A thyristor module switches the 400 V side of a welding transformer. It has three M5 screw poles in a row, 20 mm apart, on a housing 20 mm wide; two neighbouring poles must be joined so that the pair conducts both ways. The circuit carries 50 A at 50% duty, with up to 128 A during a spot. The third pole holds a cable lug of 11 mm diameter at the other potential, and a second lug goes on top of the link at the middle pole. The third pole's lug has a bare barrel 7.4 mm thick, which reaches 20 mm from the pole and slants past the link at 50° to the row. The module stands in a closed case. 200 links a year are needed.

A flat strip is enough, because both poles are level. I cut it from 2 mm copper by laser, which needs no tool for 200 pieces, and tumble it so that no burr lifts it off a pole or the lug off it.

It is 12 mm wide and 32 mm long, with two 5.5 mm holes 20 mm apart. The narrowest section, beside a hole, is 6.5 × 2 = 13 mm². That means at most 10 A/mm² during a spot, and 35 A / 13 mm² = 2.7 A/mm² as a continuous mean.

The strip ends 6 mm beyond each hole's centre, so 8.5 mm of air remains to the ring of the lug on the third pole. The lug's barrel comes nearer: seen from above, its axis passes 17 × sin 50° − 3 × cos 50° = 11.1 mm from the centre of the strip's corner radius, which leaves 11.1 − 3 − 3.7 = 4.4 mm. Mains of 230/400 V ask for 3 mm of air. The lug must be held at its angle while its screw is tightened, and the gap checked afterwards: a turn of 7° toward the row leaves less than 3 mm, and at 20° the barrel touches the link and bridges the thyristors. The corners are rounded by 3 mm. At 12 mm wide it also stays inside the housing's 20 mm.

The model, in CadQuery:

```python
"""Thyristor link. Joins the outer cathode and anode, so that the pair conducts both ways."""

import cadquery as cq

MODULE_POLES = (-25, -5, 15)
CLEAR = {3: 3.4, 4: 4.5, 5: 5.5, 6: 6.6, 8: 9, 10: 11}

POLE_LINK_T = 2

result = (
    cq.Workplane("XY")
    .center(0, sum(MODULE_POLES[1:]) / 2)
    .rect(12, MODULE_POLES[2] - MODULE_POLES[1] + 12)
    .extrude(POLE_LINK_T)
    .edges("|Z")
    .fillet(3)
    .cut(
        cq.Workplane("XY")
        .pushPoints([(0, v) for v in MODULE_POLES[1:]])
        .circle(CLEAR[5] / 2)
        .extrude(POLE_LINK_T)
    )
)
```
